At a toy robot's wrist, two water pistons with 14 mm seals work the gripper and roll the hand, and this piece is the body for both. Take the roll axis as datum, with distances ahead of the wrist pin, and left and right as seen from the front. The gripper's seal moves along the axis, its nose from 2.6 to 14.1 mm. The roll piston lies across, 46 mm ahead and 5.9 mm above; its nose moves from 43.6 to 18.4 mm left of the axis, and its rack drives a pinion of 18 mm diameter at 42 to 50 mm. The hand's bearing lid closes the front at 56 mm, under two 2.6 × 10 mm tapping screws 9.6 mm to either side of the axis and 7.4 mm below it. Below, two bracket halves close from the sides on a slot 4.2 mm wide and 16.2 mm long, centred 47 mm ahead, in a 1.6 mm wall whose top is 11.4 mm under the axis. Tubes of 2.5 mm bore push on. Pressure reaches 3 bar, 8 in misuse; users should see the water. 100,000 a year.

Both bores and the gear box are one moulding. That fixes the rack to the pinion without adjustment and leaves no joint for water to leak through. Clear polycarbonate shows the water and takes the pressure: with a wall of 1.2 mm at its thinnest, 8 bar gives 0.8 × 7 / 1.2 = 4.7 MPa round the barrel. The flat closed ends bend and carry more: at 1.45 mm thick by the bore's edge, 0.75 × 0.8 × (7 / 1.45)² = 14 MPa, still under a quarter of the 60 MPa or so at which polycarbonate yields.

The bores are 14 mm without draft, so the seals press evenly, and widen by 0.4 mm a side at the mouth to let the lips in. The box is 27 × 26.5 mm outside with 1.6 mm walls. Its right side is open, because the roll piston must go in from there. Two bosses take the lid's screws.

Each bore has a barbed nipple at its closed end. Underneath, a T-shaped rail has a 4 mm neck for the slot and a 9 mm foot that the brackets trap, so no screw enters the wet part. Slides form the cross bore and the nipples.

CAD program (FreeCAD, mm):

```python
"""Wrist housing."""

import FreeCAD as App
import Part
from FreeCAD import Vector
from math import copysign, cos, radians, tan

AXES = {"x": Vector(1, 0, 0), "y": Vector(0, 1, 0)}
DRAFT = 0.6
TAPER = tan(radians(DRAFT))
MODULE = 1.0
PILOT = 2.1
LARGE = 14
BARREL_WALL = 1.4
CAP_LONG = 5.4
NIPPLE_D = 3.3
BARB_D = 3.9
NIPPLE_BORE = 1.2
NIPPLE_LONG = 6
ROLL_TEETH = 16
RACK_Y = -46
I2_Z = 5.9
I1_FLOOR = -2.5
BOX_REAR = -37
BOX_FRONT = -56
BOX_HALF = 13.5
BOX_LOW, BOX_HIGH, BOX_SCREWS = -11.3, 15.2, [(-9.6, -7.4), (9.6, -7.4)]


def outline(corners):
    """The closed wire through corners (point, radius)."""
    points, bends, edges = [p for p, r in corners], [], []
    for k, (corner, r) in enumerate(corners):
        if r == 0:
            bends.append((corner, None, corner))
            continue
        come = (corner - points[k - 1]).normalize()
        go = (points[(k + 1) % len(points)] - corner).normalize()
        turn = come.getAngle(go)
        run = r * tan(turn / 2)
        middle = corner + (go - come).normalize() * (r / cos(turn / 2) - r)
        bends.append((corner - come * run, middle, corner + go * run))
    for k, (start, middle, end) in enumerate(bends):
        edges.append(Part.LineSegment(bends[k - 1][2], start).toShape())
        if middle is not None:
            edges.append(Part.Arc(start, middle, end).toShape())
    return Part.Wire(edges)


def rect(u0, u1, v0, v1, r=0):
    return u0, u1, v0, v1, r


def prism(shape, a, b, inset=0):
    """The rectangle from y level a to y level b, narrowing by the draft."""
    u0, u1, v0, v1, r = shape
    wires = []
    for y, i in ((a, inset), (b, inset + abs(b - a) * TAPER)):
        corners = [(u0 + i, v0 + i), (u1 - i, v0 + i), (u1 - i, v1 - i), (u0 + i, v1 - i)]
        wires.append(outline([(Vector(u, y, v), max(r - i, 0)) for u, v in corners]))
    return Part.makeLoft(wires, True, True)


def slab(shape, low, high, parting):
    """A pad that is drafted both ways from the parting."""
    return [prism(shape, parting, end) for end in (low, high)]


def stud(at, d, a, b):
    """A round pin along y, of diameter d at level a, narrowing by the draft to level b."""
    long = abs(b - a)
    return Part.makeCone(d / 2, d / 2 - long * TAPER, long, Vector(at[0], a, at[1]), Vector(0, copysign(1, b - a), 0))


def centre(axis, at, level=0):
    return Vector(level, at[0], at[1]) if axis == "x" else Vector(at[0], level, at[1])


def hole(at, d, axis, a, b):
    """Plain round seat, without draft."""
    return Part.makeCylinder(d / 2, abs(b - a), centre(axis, at, min(a, b)), AXES[axis])


def turned(profile, axis, at=(0, 0)):
    """Revolves corners (radius, level) about the axis through at."""
    base, along = centre(axis, at), AXES[axis]
    out = {"x": Vector(0, 0.8, 0.6), "y": Vector(0.8, 0, 0.6)}[axis]
    corners = [(base + out * p[0] + along * p[1], p[2] if len(p) > 2 else 0) for p in profile]
    return Part.Face(outline(corners)).revolve(base, along, 360)


I2_MIDDLE = -25.6
ROLL_MM = radians(1) * ROLL_TEETH * MODULE / 2  # of the rack, for each degree of roll


def nipple(part, axis, at, root, tip, inside):
    """The barbed spigot that a tube is pushed on, and its waterway."""
    way, shank, barb = copysign(1, tip - root), NIPPLE_D / 2, BARB_D / 2
    rim = [(barb + 0.1, NIPPLE_LONG - 0.2), (shank, NIPPLE_LONG - 1.2), (shank, 2.6), (barb, 2.5), (barb, 2.2), (shank - 0.25, 0)]
    spigot = turned([(0, root), (barb + 0.15, root), *((r, tip - way * back) for r, back in rim), (0, tip)], axis, at)
    return part.fuse(spigot).cut(hole(at, NIPPLE_BORE, axis, inside, tip))


def port(bore):
    return bore / 2 + BARREL_WALL + NIPPLE_LONG


HOUSING_KEY = (-55, -39)
I2_FLOOR = I2_MIDDLE - 90 * ROLL_MM - CAP_LONG - 0.1


def make_wrist_housing():
    """The barrels of the gripper's piston (I1) and the roll piston (I2) and the box of the roll gear, as one moulding.
    The roll axis is y, and the wrist pin lies straight below the origin; the front is toward -y, the right toward +x, and z is up."""
    r = LARGE / 2 + BARREL_WALL
    box = rect(-BOX_HALF, BOX_HALF, BOX_LOW, BOX_HIGH, 1.5)
    solids = slab(box, BOX_FRONT, BOX_REAR, RACK_Y)
    solids.append(turned([(0, I1_FLOOR + 1.7), (r - 0.2, I1_FLOOR + 1.5, 0.8), (r + 0.2, BOX_REAR - 1), (0, BOX_REAR - 1)], "y"))
    solids.append(turned([(0, I2_FLOOR - 1.7), (r, I2_FLOOR - 1.4, 0.8), (r, 1 - BOX_HALF), (0, 1 - BOX_HALF)], "x", (RACK_Y, I2_Z)))
    # the rail: a stem and its wider foot
    solids += slab(rect(-2, 2, BOX_LOW - 2.5, BOX_LOW + 1), *HOUSING_KEY, RACK_Y)
    solids += slab(rect(-4.5, 4.5, BOX_LOW - 3.2, BOX_LOW - 1.8), *HOUSING_KEY, RACK_Y)
    part = solids[0].multiFuse(solids[1:]).removeSplitter()

    part = part.cut(prism(box, BOX_FRONT, BOX_REAR - 1.5, inset=1.6))
    part = part.multiFuse([stud(at, 5.4, BOX_REAR - 1, BOX_FRONT) for at in BOX_SCREWS]).removeSplitter()
    part = part.cut(hole((0, 0), LARGE, "y", BOX_REAR - 2, I1_FLOOR))
    part = part.cut(hole((RACK_Y, I2_Z), LARGE, "x", I2_FLOOR, -10))
    for axis, at, mouth, way in (("y", (0, 0), BOX_REAR - 1.5, 1), ("x", (RACK_Y, I2_Z), 1.7 - BOX_HALF, -1)):  # lead-ins for the seals' lips
        part = part.cut(turned([(0, mouth - way * 0.3), (LARGE / 2 + 0.42, mouth - way * 0.3), (LARGE / 2 + 0.4, mouth + way * 0.15), (LARGE / 2, mouth + way * 1.1), (0, mouth + way * 1.1)], axis, at))
    part = part.cut(prism(rect(10, BOX_HALF + 1, I2_Z - 7.7, BOX_HIGH - 1.6), BOX_FRONT, BOX_REAR - 1.5))  # the roll piston goes in here
    part = nipple(part, "x", (I1_FLOOR - 0.9, 0), LARGE / 2 + 0.5, port(LARGE) + 4, LARGE / 2 - 1)
    part = nipple(part, "y", (I2_FLOOR + 0.9, I2_Z), RACK_Y + LARGE / 2 + 0.5, RACK_Y + port(LARGE), RACK_Y + LARGE / 2 - 1)
    # the pilot holes have their size half way
    pilot = PILOT + abs(BOX_REAR - 2 - BOX_FRONT) * TAPER
    for at in BOX_SCREWS:
        part = part.cut(stud(at, pilot, BOX_FRONT, BOX_REAR - 2))
    return part.removeSplitter()


result = make_wrist_housing()
Part.show(result)
```
